Four rings in a row carry a servo rotor's magnets and close their magnetic circuit; with 3,000 motors a year, that is 12,000 rings. Each ring takes eight magnets, 28 mm wide, 33.7 mm long and curved to 42 mm radius beneath, and passes on up to 27 N m at 2000 rpm. The shaft is 50.05 mm across, with a key 14 mm wide standing 3.5 mm above it. The four rings together fill 136 mm. To cancel cogging, the rows must lie 3.75 degrees to one side of the key or the other, two rows each way. Magnets are bonded by hand and need a definite place.

At 12,000 a year, a ring with ribs and a keyway is worth a pressing tool: steel powder gives the whole outline in one stroke, and only the 50 H7 bore is cut afterwards.

The length is 34 mm, a quarter of the row, which leaves 0.3 mm for each magnet's ends. Eight low ribs, 1.2 mm high, stand between beds 28.2 mm wide, so a magnet drops in with 0.2 mm of play and needs no jig. They stay well below the magnets' outer edges.

All beds lie 3.75 degrees off the keyway. Turned end for end, the same ring skews its row the other way, so one tool makes both kinds. Between bore and beds there are 17 mm of iron for the flux, and still 13 mm above the keyway. Chamfers of 0.5 mm at both ends of the bore let the ring be pressed on either way round.

CAD program (build123d, mm):

```python
"""Rotor sleeve."""

from build123d import *

LEAD_IN = 0.5
LAMINATIONS = 272
LAMINATION_T = 0.5
STACK_L = LAMINATIONS * LAMINATION_T
POLES = 8
MAGNET_ROWS = 4
MAGNET_W = 28
MAGNET_T = 5
SKEW = 3.75
SLEEVE_D = 84
ROW_L, MAGNET_RIB, MAGNET_PLAY, KEY_PLAY = STACK_L / MAGNET_ROWS, 1.2, 0.2, 0.1
ROTOR_KEY = (14, 9, 125, 5.5)
SEAT_D = 50


def half_section(points):
    """A half section (radius, z), to be revolved about Z."""
    with BuildSketch(Plane.XZ) as sketch:
        Polygon(*points, align=None)
    return sketch.sketch


def keyway_top(key, d):
    return d / 2 - key[3] + key[1] + 0.3


def sleeve_section(bore):
    """Ribs between the magnets' beds. The beds lie off the keyway by the skew, so a sleeve that is turned over skews its row the other way."""
    with BuildSketch() as sketch:
        Circle(SLEEVE_D / 2 + MAGNET_RIB)
        with PolarLocations(SLEEVE_D / 2, POLES, SKEW):
            Rectangle(2 * MAGNET_T, MAGNET_W + MAGNET_PLAY, mode=Mode.SUBTRACT)
        Circle(SLEEVE_D / 2)
        Circle(bore / 2, mode=Mode.SUBTRACT)
        RectangleRounded(keyway_top(ROTOR_KEY, SEAT_D), ROTOR_KEY[0] + KEY_PLAY, 0.3, align=(Align.MIN, Align.CENTER), mode=Mode.SUBTRACT)
    return sketch.sketch


r = SEAT_D / 2
with BuildPart() as part:
    extrude(sleeve_section(SEAT_D), ROW_L)
    for z, way in ((0, 1), (ROW_L, -1)):
        revolve(half_section([(0, z), (r + LEAD_IN, z), (r - LEAD_IN, z + 2 * way * LEAD_IN), (0, z + 2 * way * LEAD_IN)]), Axis.Z, mode=Mode.SUBTRACT)

result = part.part
```
